Please design the rear shell of a toy robot's torso. Datum: mid-plane x 0, seam y 0, z from the floor.

The front shell meets it at y 0, held by one 2 × 8 screw from behind at z 45.6. The front brings a 3.6 spigot, 1 high, round the screw, and 1.5 pins, 1.6 long, at x ±7.2, z 50.4.

Five balls sit on the seam: neck 11 at z 57.6; shoulders 7 at x ±14.8, z 55.4; hips 6.5 at x ±11.8, z 34.5. A rubber liner, always squeezed, fills 1.4 round them and stops 1.4 past each centre toward the stem (hips 0.6). Its web, 1.4 thick and 3 wide, runs from a ring round the screw, 7 inside, to the neck and the hips, and across from shoulder to shoulder; from there a branch, also 3 wide, drops to an eye at each pin, 5.6 across with a 3.5 hole.

Stems: neck 8, up, tilting 15°; arms 4.3, out and 8° up, tilting 24°; legs 4.4, down, swinging 45° back and 15° out.

The head takes 5 N. It should feel heavy. 200,000 a year.

The rubber pushes on this shell for years, so it must not creep. Die-cast zinc stays stiff at a wall of about 1.1 mm and gives the wanted weight.

Each cup backs the liner 1.4 mm from the ball. Past the liner's edge the metal closes in as a lip: the neck's opening narrows to about 9.9 mm against an 11 mm ball, and a shoulder's to about 6.4 against 7. The openings then flare for the stems' tilt, and arched slots let the legs swing back.

Posts of about 3.6 mm at the pins grip the liner's holes and carry the pin sockets. The screw's head sits in a well 4.7 mm behind the seam, which leaves 4.3 mm of thread in the front shell and its spigot.

Everything inside opens toward the seam and the well opens backward, so the die needs no slides. Most cores have 2.5° of draft. A cross rib and a half ring, 0.35 mm high, decorate the back.

CAD program (FreeCAD, mm):

```python
"""Torso rear."""

import math
import FreeCAD as App
import Part
from FreeCAD import Vector

ZINC_CORE_DRAFT = 2.5
FIT = 0.1  # between pieces that stay put
PLAY = 0.15  # a side, between pieces that move
SCREW_D = 2.0
SCREW_CLEAR = 0.3  # on the diameter
WELL_D = 4.8
SPIGOT_D = 3.6
NECK_D = 8
NECK_BALL = 11
NECK_Z = 57.6
NECK_SWING = 15
TORSO_ROWS = [
    (33.6, 32.6, 6.0, 0, 2.4), (33.8, 32.8, 6.2, 3.0, 2.4), (34.3, 33.4, 7.0, 5.4, 2.4), (35.7, 35.0, 8.8, 7.4, 2.3), (38.5, 37.0, 11.0, 8.6, 2.2), (42.0, 38.7, 11.7, 9.2, 2.1),
    (43.5, 39.7, 10.9, 9.2, 2.1), (44.0, 40.3, 10.1, 8.6, 2.1), (44.7, 41.0, 10.2, 8.8, 2.1), (45.2, 41.7, 9.6, 8.3, 2.1), (45.5, 43.0, 9.6, 8.3, 2.1), (45.9, 44.3, 9.8, 8.3, 2.2),
    (47.0, 45.6, 10.9, 8.9, 2.5), (48.4, 47.6, 11.8, 9.3, 2.7), (52.0, 51.6, 12.0, 9.6, 2.8), (55.5, 55.5, 12.0, 9.7, 2.8), (59.0, 58.6, 11.8, 9.4, 2.8), (61.5, 60.6, 11.5, 8.8, 2.9),
    (62.7, 61.6, 11.0, 7.4, 3.0), (63.0, 61.9, 10.6, 4.0, 3.0), (63.2, 62.1, 10.5, 0, 3.0),
]
TORSO_ROOM_ROWS = [
    (34.7, 33.8, 5.5, 0, 2.3), (35.0, 34.1, 5.9, 3.1, 2.3), (36.3, 35.7, 7.7, 6.2, 2.2), (39.0, 38.2, 9.8, 7.6, 2.1), (42.0, 41.2, 9.8, 7.3, 2.1), (45.5, 45.0, 8.5, 7.3, 2.1),
    (49.2, 49.0, 10.4, 8.2, 2.5), (55.0, 55.0, 10.9, 8.6, 2.7), (59.0, 58.4, 10.6, 8.2, 2.8), (61.2, 60.2, 10.0, 6.7, 2.9), (61.7, 60.7, 9.6, 3.5, 2.9), (62.0, 61.0, 9.5, 0, 2.9),
]
ARCH_HALF = 10  # half width of the arches over and under the belly
RELIEF = 0.35  # height of cast ribs and pads
CHEST_RIB_Z, CHEST_RIB_HALF, CHEST_RIB_W = 56.4, 10.8, 0.8
DRUM_D, DRUM_Z, DRUM_FACE_X, DRUM_SLANT, DRUM_ROUND, DRUM_BLEND = 13.4, 54.8, 18.5, 11, 2, 1
LOBE_D, LOBE_AT, LOBE_BLEND = 13.2, (11.7, 36.4), 2
TORSO_SCREW_Z, TORSO_SCREW_SEAT = 45.6, 4.7
TORSO_DOWEL, DOWEL_D, DOWEL_POST_D = (7.2, 50.4), 1.6, 3.4
BACK_ARC_D, BACK_ARC_W = 7.6, 1.1  # the half ring under the screw's well
LINER_WALL = 1.4
LINER_WEB = 3
LINER_WEB_T = 1.4
LINER_RIM, HIP_LINER_RIM, HIP_SEAT_BACK = 1.4, 0.6, 0.17  # past a ball's centre, where zinc lips take over; a hip's lips touch its ball
SEAT_WALL = 1.1  # zinc round a hip's cup
SHOULDER_AT, SHOULDER_BALL, SHOULDER_RISE, SHOULDER_SWING = (14.8, 55.4), 7, 8, 24
ARM_D = 4.3
LEG_X = 11.8
HIP_Z = 34.5
HIP_BALL = 6.5
LEG_D = 4.4
HIP_BACK = 45
HIP_OUT = 15


def tan(angle):
    return math.tan(math.radians(angle))


def sin(angle):
    return math.sin(math.radians(angle))


def cos(angle):
    return math.cos(math.radians(angle))


def stand(solid, at, axis, seam):
    """A round solid, moved to a point and turned along an axis, with its seam to one side."""
    solid.Placement = App.Placement(at, App.Rotation(seam, axis.cross(seam), axis, "ZXY"))
    return solid


def ball(r, at, pole, seam):
    return stand(Part.makeSphere(r), at, pole, seam)


def rod(start, end, d, d_end=None, seam=Vector(0, -1, 0)):
    way = end - start
    solid = Part.makeCylinder(d / 2, way.Length) if d_end is None else Part.makeCone(d / 2, d_end / 2, way.Length)
    return stand(solid, start, way, seam)


def post(at, y_tip, y_root, d, draft=ZINC_CORE_DRAFT):
    """A round boss or hole along y, d across at its tip and wider toward its root."""
    d_root = d + 2 * abs(y_root - y_tip) * tan(draft)
    return rod(Vector(at[0], y_tip, at[1]), Vector(at[0], y_root, at[1]), d, d_root, seam=Vector(0, 0, -1))


def stem_room(centre, way, d, swing, length):
    """The room that a stem sweeps when its ball tilts by swing all round."""
    root = (d + 2 * PLAY / 2) / cos(swing)
    return rod(centre, centre + way * length, root, root + 2 * length * tan(swing))


def prism(x0, x1, z0, z1, y_wide, y_narrow):
    """A rectangle in x and z, drawn along y from y_wide, where it has its size, to y_narrow."""
    inset = abs(y_narrow - y_wide) * tan(ZINC_CORE_DRAFT)
    wide = (y_wide, x0, x1, z0, z1)
    narrow = (y_narrow, x0 + inset, x1 - inset, z0 + inset, z1 - inset)
    a, b = sorted((wide, narrow))
    return Part.makeWedge(a[1], a[0], a[3], b[3], b[1], a[2], b[0], a[4], b[4], b[2])


def beyond(y=0.0):
    """All of the torso that lies behind y."""
    return Part.makeBox(60, 30, 60, Vector(-30, y, 15))


def pad_on(skin, outline_solid):
    """A raised rib or pad: the skin lifted by the relief, inside an outline."""
    return skin.translated(Vector(0, RELIEF, 0)).common(outline_solid)


def running(steps):
    """The way covered before each step, and after the last."""
    run = [0.0]
    for step in steps:
        run.append(run[-1] + step)
    return run


def step_at(run, s):
    return sum(r <= s for r in run) - 1


def even(rows, count):
    """Rows at even steps, on curves that pass through the given ones and never overshoot them."""
    gaps = [math.dist(a, b) for a, b in zip(rows, rows[1:])]
    rates = [[(v - u) / h for u, v in zip(a, b)] for a, b, h in zip(rows, rows[1:], gaps)]
    slopes = [rates[0], *([2 * p * q / (p + q) if p * q > 0 else 0 for p, q in zip(a, b)] for a, b in zip(rates, rates[1:])), rates[-1]]
    run, out = running(gaps), []
    for i in range(count):
        s = run[-1] * i / count
        k = step_at(run, s)
        t, h = (s - run[k]) / gaps[k], gaps[k]
        out.append([(1 + 2 * t) * (1 - t) ** 2 * a + t * (1 - t) ** 2 * h * p + t * t * (3 - 2 * t) * b + t * t * (t - 1) * h * q
                    for a, b, p, q in zip(rows[k], rows[k + 1], slopes[k], slopes[k + 1])])
    return [*out, rows[-1]]


def sculpt(rows, count, past=1.0, draft=3, points=18):
    """The rear of a flowing body, lofted through U-shaped sections that start a little before y = 0.
    Rows: height at the side, height in the middle, half width, depth (0 closes the body), fullness (2 is an ellipse)."""
    sections = []
    for side_z, mid_z, half_width, depth, n in even([(*r[:3], r[3] + past if r[3] else 0, r[4]) for r in rows], count):
        fine = [(math.copysign(abs(cos(k / 2)) ** (2 / n), cos(k / 2)), abs(sin(k / 2)) ** (2 / n) if 0 < k < 360 else 0) for k in range(361)]
        run = running(math.dist(a, b) for a, b in zip(fine, fine[1:]))
        spots = []
        for k in range(points + 1):
            s = run[-1] * k / points
            i = min(step_at(run, s), 359)
            u, w = (a + (b - a) * (s - run[i]) / (run[i + 1] - run[i]) for a, b in zip(fine[i], fine[i + 1]))
            x = u * half_width * (1 - tan(draft) * (w - 0.1))
            arch = max(1 - (x / ARCH_HALF) ** 2, 0) ** 2
            spots.append(Vector(x, w * depth - past, side_z + (mid_z - side_z) * arch))
        curve = Part.BSplineCurve()
        curve.interpolate(Points=spots, Parameters=[float(k) for k in range(points + 1)])
        sections.append(Part.Wire([curve.toShape()]))
    skin = Part.makeLoft(sections, False, False, False, 8).Faces[0]
    flat = Part.makeFace([skin.OuterWire], "Part::FaceMakerBullseye").Faces[0]
    shell = Part.makeCompound([skin, flat])
    shell.sewShape()
    body = Part.Solid(shell.Shells[0])
    if body.Volume < 0:
        body.reverse()
    return body


NECK_CENTRE = Vector(0, 0, NECK_Z)
SHOULDERS = {s: Vector(s * SHOULDER_AT[0], 0, SHOULDER_AT[1]) for s in (1, -1)}
SHOULDER_WAY = {s: Vector(s * cos(SHOULDER_RISE), 0, sin(SHOULDER_RISE)) for s in (1, -1)}
HIPS = {s: Vector(s * LEG_X, 0, HIP_Z) for s in (1, -1)}
DOWELS = [(s * TORSO_DOWEL[0], TORSO_DOWEL[1]) for s in (1, -1)]
SEATS = [  # centre, ball, way out, the liner's reach that way
    (NECK_CENTRE, NECK_BALL, Vector(0, 0, 1), LINER_RIM),
    *((SHOULDERS[s], SHOULDER_BALL, Vector(s, 0, 0), LINER_RIM) for s in (1, -1)),
    *((HIPS[s], HIP_BALL, Vector(0, 0, -1), HIP_LINER_RIM) for s in (1, -1)),
]


def seat(centre, r, way):
    return ball(r, centre, pole=Vector(0, 1, 0), seam=way)


def shoulder_drum(s):
    """A drum whose face leans back at the top, and is crowned for draft."""
    crown_r = 60
    centre = Vector(s * DRUM_FACE_X, 0, DRUM_Z) - Vector(s * cos(DRUM_SLANT), 0, sin(DRUM_SLANT)) * crown_r
    drum = rod(Vector(s * 8, 0, DRUM_Z), Vector(s * 23, 0, DRUM_Z), DRUM_D)
    drum = drum.common(ball(crown_r, centre, pole=Vector(0, 0, 1), seam=Vector(-s, 0, 0)))
    crown = [f for f in drum.Faces if isinstance(f.Surface, Part.Sphere)][0]
    return drum.makeFillet(DRUM_ROUND, crown.Edges)


def hip_lobe(s):
    return seat(Vector(s * LOBE_AT[0], 0, LOBE_AT[1]), LOBE_D / 2, Vector(0, 0, -1))


def torso_skin(trunk):
    """The trunk, with the shoulder drums and hip lobes blended into it."""
    skin = trunk
    for s in (1, -1):
        skin = skin.fuse([shoulder_drum(s), hip_lobe(s)])
    skin = skin.common(beyond(-0.5))
    for kind, radius in ((Part.Cylinder, DRUM_BLEND), (Part.Sphere, LOBE_BLEND)):
        flowing = max((f for f in skin.Faces if isinstance(f.Surface, Part.BSplineSurface)), key=lambda f: f.Area)
        rim = flowing.Edges
        edges = [e for f in skin.Faces if isinstance(f.Surface, kind) for e in f.Edges if any(e.isSame(g) for g in rim)]
        skin = skin.makeFillet(radius, edges)
    return skin


def hip_slot(s, swing, reach=9):
    """The arch in which a leg swings fore and aft, with room for it to swing out."""
    r, x, ends = LEG_D / 2 + PLAY, s * LEG_X, []
    for y in (-0.5, reach):
        half_width, level = r + (reach / 2 - y) * tan(1.5) + 0.05, HIP_Z - y / tan(swing)
        ellipse = Part.Ellipse(Vector(x, y, level + r / sin(swing)), Vector(x - half_width, y, level), Vector(x, y, level))
        top = Part.ArcOfEllipse(ellipse, -math.pi / 2, math.pi / 2).toShape()
        corners = [
            Vector(x - half_width, y, level),
            Vector(x - half_width - 0.2, y, HIP_Z - 16),
            Vector(x + half_width + 0.2, y, HIP_Z - 16),
            Vector(x + half_width, y, level),
        ]
        ends.append(Part.Wire([top, *(Part.LineSegment(a, b).toShape() for a, b in zip(corners, corners[1:]))]))
    out = Vector(s * sin(HIP_OUT), 0, -cos(HIP_OUT))
    return [Part.makeLoft(ends, True, True), rod(HIPS[s], HIPS[s] + out * reach, LEG_D + PLAY)]


def stem_openings():
    """Where neck and arms come out of the torso."""
    return [
        stem_room(NECK_CENTRE, Vector(0, 0, 1), NECK_D, NECK_SWING, 8),
        *(stem_room(SHOULDERS[s], SHOULDER_WAY[s], ARM_D, SHOULDER_SWING, 6) for s in (1, -1)),
    ]


def liner_cups():
    """The outsides of the liner's five cups, which the zinc backs."""
    cups = []
    for centre, d, way, rim in SEATS:
        mid = centre + way * (rim - d)
        cups.append(seat(centre, d / 2 + LINER_WALL, way).common(prism(mid.x - d, mid.x + d, mid.z - d, mid.z + d, -1, 9)))
    return cups


def web_room(s):
    start = Vector(0, 0, TORSO_SCREW_Z)
    run = HIPS[s] - start
    width = LINER_WEB + 0.6
    web = prism(0, run.Length, -width / 2, width / 2, -1, LINER_WEB_T + 0.3)
    web.Placement = App.Placement(start, App.Rotation(Vector(1, 0, 0), run))
    return web


def torso_hollows():
    """The room inside a casting, the seats of the liner's cups, and the lips that keep each ball in"""
    room = sculpt(TORSO_ROOM_ROWS, 30, past=1.5, draft=4)
    for s in (1, -1):
        x0, x1 = sorted((s * 2.9, s * 5.2))
        room = room.cut(prism(x0, x1, NECK_Z - 4.5, 66, 14, LINER_WEB_T + 0.3))  # cradles the neck's cup
        room = room.cut(post((s * LEG_X, HIP_Z), -2, 12, HIP_BALL + 2 * (LINER_WALL + SEAT_WALL)))  # roofs the hip's cup
        room = room.fuse(web_room(s))  # lets the web through
    room = room.fuse(liner_cups())
    room = room.fuse([seat(centre, d / 2 + PLAY, way) for centre, d, way, _ in SEATS if d != HIP_BALL])
    return room.fuse([seat(hip + Vector(0, 0, HIP_SEAT_BACK), HIP_BALL / 2 + FIT, Vector(0, 0, -1)) for hip in HIPS.values()])


def chest_relief():
    """Outlines of the rib across the back of the chest, and of a half ring under the screw."""
    y, depth, z = 3, 11, CHEST_RIB_Z
    r = CHEST_RIB_W / 2
    x = CHEST_RIB_HALF - r
    rib = Part.Face(Part.Wire([
        Part.LineSegment(Vector(-x, y, z - r), Vector(x, y, z - r)).toShape(),
        Part.Arc(Vector(x, y, z - r), Vector(x + r, y, z), Vector(x, y, z + r)).toShape(),
        Part.LineSegment(Vector(x, y, z + r), Vector(-x, y, z + r)).toShape(),
        Part.Arc(Vector(-x, y, z + r), Vector(-x - r, y, z), Vector(-x, y, z - r)).toShape(),
    ])).extrude(Vector(0, depth, 0))
    centre, along = Vector(0, y, TORSO_SCREW_Z), Vector(0, 1, 0)
    ring = Part.makeCylinder(BACK_ARC_D / 2, depth, centre, along)
    ring = ring.cut(Part.makeCylinder(BACK_ARC_D / 2 - BACK_ARC_W, depth, centre, along))
    ring = ring.cut(Part.makeBox(2 * BACK_ARC_D, depth, BACK_ARC_D / 2 + 1.3, Vector(-BACK_ARC_D, y, TORSO_SCREW_Z - 0.3)))
    return [rib, ring]


def torso_well():
    screw = (0, TORSO_SCREW_Z)
    return post(screw, TORSO_SCREW_SEAT, 12, WELL_D - 0.2).fuse(post(screw, 0.5, TORSO_SCREW_SEAT + 1, SCREW_D + SCREW_CLEAR - 0.1))


screw = (0, TORSO_SCREW_Z)
room = torso_hollows()
room = room.cut(post(screw, -2, 12, 6))
room = room.cut([post(at, -2, 12, DOWEL_POST_D) for at in DOWELS])

trunk = sculpt(TORSO_ROWS, 70)
half = torso_skin(trunk)
half = half.fuse([pad_on(trunk, outline) for outline in chest_relief()])
half = half.cut(room)
for opening in (*stem_openings(), *hip_slot(1, HIP_BACK + 5), *hip_slot(-1, HIP_BACK + 5)):
    half = half.cut(opening)
half = half.common(beyond())
half = half.cut([post(screw, 1.2, -1, SPIGOT_D + 2 * FIT), *(post(at, 2, -1, DOWEL_D + FIT, 4) for at in DOWELS)])
half = half.cut(torso_well())

result = half.removeSplitter()
Part.show(result)
```
